A robot's raised rail beam rests on two columns, and this piece joins a column's top to the beam. Take the column's axis as datum, with x across the beam. The column is a 300 (x) × 200 mm hollow section with 8 mm walls. Stiffeners 12 mm thick stand against it below the joint: at y = ±62 they reach out to x = ±262, and at x = ±112 to y = ±155. The beam's pad has ten M16 threads, at x = ±70 and ±215 with y = ±132, and at x = ±215 with y = 0; screws come from below. The robot tips the joint by 8 kN·m about y and weighs it down with 13 kN. Indoors, dusty; 80 a year.

The joint has to spread a column's moment over ten screws and stay flat under the beam. A rectangle of S235 plate does that, laser-cut and welded to column and stiffeners. At 540 × 320 mm it leaves 8 mm beyond the long stiffeners and 5 mm beyond the short ones for the weld round their ends.

Tipping pulls on the three screws at one end with 8 kN·m / 0.43 m = 18.6 kN, or 6.2 kN each. A corner screw stands 64 mm from the nearest stiffener's face. Its pull spreads 64 mm toward the column but only 47 mm outward, where the stiffener ends. Over that strip, 111 mm wide, 20 mm of plate then sees some 54 MPa, which keeps the joint stiff as well as safe.

The screw holes are 17.5 mm, so the beam can be shifted slightly before tightening. There is a 60 mm hole in the middle. The outer edges are broken by 0.5 mm for the fitters' hands.

The model, in FreeCAD:

```python
"""Head plate."""

import FreeCAD as App
import Part
from FreeCAD import Vector

CLEAR = {3: 3.4, 4: 4.5, 5: 5.5, 6: 6.6, 8: 9, 10: 11, 12: 13.5, 16: 17.5, 20: 22}
EDGE_BREAK = 0.5  # ground off the cut edges that a hand meets

HEAD_PLATE = (540, 320, 20)
HEAD_BOLTS = [(x, y) for x in (-215, -70, 70, 215) for y in (-132, 132)] + [(-215, 0), (215, 0)]

length, width, thickness = HEAD_PLATE


def upright(edge):
    """Whether an edge of the blank runs from its underside to its top."""
    return abs(edge.CenterOfMass.z - thickness / 2) < 1e-3


plate = Part.makeBox(length, width, thickness, Vector(-length / 2, -width / 2, 0))
plate = plate.makeFillet(5, [e for e in plate.Edges if upright(e)])
plate = plate.makeChamfer(EDGE_BREAK, [e for e in plate.Edges if not upright(e)])

holes = [(x, y, CLEAR[16]) for x, y in HEAD_BOLTS] + [(0, 0, 60)]
result = plate.cut([Part.makeCylinder(d / 2, thickness + 2, Vector(x, y, -1)) for x, y, d in holes])
Part.show(result)
```
